Inside a patrol robot's head, one member joins the neck, the front face with its two cameras, and the hood. The origin is the head's centre on its underside; x runs rearward, z up, in mm. The neck's flat top lies at z 0 under a gasket squeezed to 2, with M5 threads at (±106, ±45) and cables rising in the middle. The face's back is at x −206. Two camera housings, 74 square with a 1.5 root radius, pass through it at y ±116, z 56, with screws 44 to either side and 24 above and below. The hood slides on from behind; its lips pass under this part, with M4 screws at (±175, ±160), its back is at x 220 behind 2 of foam, and its upper corners are rounded to 38 inside. Its front edge, at x −204, presses a 3 mm foam seal to 2 against the face's back, up both sides and over the top. A network switch and a junction box stand behind the cameras. Someone may push the head with 200 N. Yearly need: 200.

The face and the front cameras should stay aligned when the hood comes off, so a single L carries them: a floor on the neck and an upright behind the face. It is 3 mm 5052 with one bend, powder coated, and thick enough for the M3 threads of switch and junction box.

The floor is 340 mm wide and ends at x 218, which leaves the 2 mm for the foam. A 70 × 80 mm opening lets the cables up between the neck's screws. At the hood's four screws, 5.4 mm holes take pressed-in M4 nuts, because those screws come from below when the head is already closed.

The upright reaches z 138. Its top corners are cut off by 28 mm, so they clear the hood's rounded shoulders as it slides on. The camera windows are 77.6 mm square: 74 plus the root radius and 0.3 mm on each side. Eight 3.9 mm holes let screws pass through into the face, so housings, carrier and face are clamped together.

The upright is bent 1.5° past square, leaning back over the floor. A part made square misses a need: the hood's seal pushes the face forward, and a lean of only 0.4° (1 mm in the 145 mm from bend to top seal) takes away all of the seal's squeeze there. Bent by 1.5° more, the upright stands 3.8 mm further back at that height, and can yield by all of this before the squeeze falls below its 1 mm. So the hood pushes it straight, and its spring keeps the seal squeezed. With the hood off, face and cameras lean back together by that angle; the model shows the upright so.

The model, in build123d:

```python
"""Camera carrier. The head's floor, bent up behind the face."""

from build123d import *

SIDES = (-1, 1)
CORNERS = [(sx, sy) for sx in SIDES for sy in SIDES]
CLEAR = {3: 3.4, 4: 4.5, 5: 5.5, 6: 6.6, 8: 9, 10: 11}  # clearance holes, ISO 273 medium
CLINCH = {4: (5.4, 7.9, 2), 5: (6.4, 8.7, 2), 6: (8.75, 11.05, 4)}  # self-clinching nuts: hole, body, height
TAPPING_CLEAR = 3.9
FOAM_SET = 2
NECK_SCREWS = [(sx * 106, sy * 45) for sx, sy in CORNERS]
HEAD_X = 222
HOOD_T = 2
FACE_T = 16
EYE_AT = (116, 56)
EYE_SIZE = 74
EYE_R = 12
EYE_EAR = (44, 24)
EYE_ROOT_R = 1.5
EYE_PLAY = 0.3
CARRIER_T, CARRIER_Y, CARRIER_H, CARRIER_BEVEL, CARRIER_HOLE = 3, 170, 138, 28, (70, 80, 15)
CARRIER_OVERBEND = 1.5  # degrees past square: the hood pushes the upright straight, and its spring keeps the face's seal squeezed
HOOD_SCREWS = [(sx * 175, sy * 160) for sx, sy in CORNERS]
EAR_L = 12
UNITS = {
    "driver": ((100, 70, 34), [(x, y) for y in (-18, 18) for x in (-35, 0, 35)]),
    "converter": ((74, 74, 32), [(22, -18), (22, 18)]),
    "contactor": ((66, 56, 50), [(x, y) for x in (-20, 20) for y in (-14, 14)]),
    "fuses": ((30, 190, 28), [(0, 19 * k - 85.5) for k in range(10)]),
    "safety": ((56, 120, 45), [(x, y) for x in (-14, 14) for y in (-42, -14, 14, 42)]),
    "precharger": ((36, 40, 22), [(8, 10)]),
    "diodes": ((50, 44, 24), [(x, y) for x in (-15, 15) for y in (-11, 11)]),
    "shunt": ((70, 40, 30), [(20, 0)]),
    "computer": ((170, 96, 50), [(x, 30) for x in (-66, -33, 0, 33, 66)]),
    "inertial": ((36, 36, 18), [(0, 0)]),
    "waist converter": ((74, 110, 32), [(x, y) for x in (-22, 22) for y in (-36, 0, 36)]),
    "router": ((90, 130, 34), [(28, y) for y in (-50, -25, 0, 25, 50)]),
    "media": ((76, 110, 30), [(x, y) for x in (-24, 24) for y in (-44, -22, 0, 22, 44)]),
    "hub": ((60, 44, 20), [(x, y) for x in (-20, 0, 20) for y in (-11, 11)]),
    "air": ((34, 44, 22), [(0, 0)]),
    "drop": ((30, 30, 20), [(0, 0)]),
    "switch": ((90, 100, 26), [(x, y) for x in (-28, 28) for y in (-42, -14, 14, 42)]),
    "junction": ((70, 60, 24), [(x, y) for x in (-22, 0, 22) for y in (-15, 15)]),
}
HEAD_UNITS = {"switch": [(-60, 102)], "junction": [(-60, -100)]}


def mirrored(half):
    """A whole outline from its half at +x."""
    return half + [(-x, y) for x, y in reversed(half) if x]


def outline(points, radii=0, plane=Plane.XY):
    """A face through the points, with a radius at each corner."""
    radii = radii if isinstance(radii, list) else [radii] * len(points)
    with BuildSketch() as face:
        with BuildLine():
            Polyline(*points, close=True)
        make_face()
        for point, radius in zip(points, radii):
            if radius:
                fillet(face.vertices().sort_by_distance((*point, 0))[0], radius)
    return plane * face.sketch


def beside(points, gap):
    """The line that runs a gap to the left of the points."""
    ways = [(Vector(b) - Vector(a)).normalized() for a, b in zip(points, points[1:])]
    lefts = [Vector(-w.Y, w.X) for w in (ways[0], *ways, ways[-1])]
    return [tuple(Vector(p) + (a + b) * (gap / (1 + a.dot(b))))[:2] for p, a, b in zip(points, lefts, lefts[1:])]


def folded(points, thickness, radius, plane=Plane.XY):
    """The section of a bent sheet that lies to the left of the points; radius is the inner one of each bend."""
    radii = radius if isinstance(radius, list) else [radius] * (len(points) - 2)
    lefts = [(Vector(b) - Vector(a)).cross(Vector(c) - Vector(b)).Z > 0 for a, b, c in zip(points, points[1:], points[2:])]
    near = [0, *(r + thickness * left for r, left in zip(radii, lefts)), 0]
    far = [0, *(r + thickness * (not left) for r, left in zip(radii, lefts)), 0]
    return outline(points + beside(points, thickness)[::-1], near + far[::-1], plane)


def ears(unit):
    """The screw holes of an electric unit."""
    (length, width, _), _ = UNITS[unit]
    return [(sx * (length + EAR_L) / 2, y) for sx in SIDES for y in ((10 - width / 2, width / 2 - 10) if width > 60 else (0,))]


def standing(units, z=0):
    """The places of a deck's electric units."""
    return {unit: [Location((x, y, z), (0, 0, sum(turn))) for x, y, *turn in places] for unit, places in units.items()}


def ears_on(units):
    return [tuple((place * Pos(*ear)).position)[:2] for unit, places in standing(units).items() for place in places for ear in ears(unit)]


EYE_SCREWS = [(side * EYE_AT[0] + sx * EYE_EAR[0], EYE_AT[1] + sy * EYE_EAR[1]) for side in SIDES for sx, sy in CORNERS]
CARRIER_X, CARRIER_END = FACE_T - HEAD_X, HEAD_X - HOOD_T - FOAM_SET

# The upright's plane leans back about the bend, as it stands with the hood off
upright = Plane(Pos(CARRIER_X, 0, HOOD_T) * Rot(0, CARRIER_OVERBEND, 0) * Pos(-CARRIER_X, 0, -HOOD_T) * Plane.YZ.location)
top = (upright.offset(CARRIER_X).location * Pos(0, CARRIER_H)).position
window = EYE_SIZE + 2 * (EYE_ROOT_R + EYE_PLAY)
with BuildPart() as carrier:
    extrude(folded([(top.X, top.Z), (CARRIER_X, HOOD_T), (CARRIER_END, HOOD_T)], CARRIER_T, CARRIER_T, Plane.XZ), CARRIER_Y, both=True)
    extrude(outline(mirrored([(CARRIER_Y, 0), (CARRIER_Y, CARRIER_H - CARRIER_BEVEL), (CARRIER_Y - CARRIER_BEVEL, CARRIER_H)]), 0, upright), HEAD_X, both=True, mode=Mode.INTERSECT)
    with BuildSketch(upright.offset(CARRIER_X)):
        with Locations(*[(side * EYE_AT[0], EYE_AT[1]) for side in SIDES]):
            RectangleRounded(window, window, EYE_R + EYE_ROOT_R)
        with Locations(*EYE_SCREWS):
            Circle(TAPPING_CLEAR / 2)
    extrude(amount=CARRIER_T, mode=Mode.SUBTRACT)
    with BuildSketch():
        RectangleRounded(*CARRIER_HOLE)
    extrude(amount=10, mode=Mode.SUBTRACT)
    with Locations(*NECK_SCREWS):
        Hole(CLEAR[5] / 2, 10)
    with Locations(*HOOD_SCREWS):
        Hole(CLINCH[4][0] / 2, 10)
    with Locations(*ears_on(HEAD_UNITS)):
        Hole(3 / 2, 10)

result = carrier.part
```
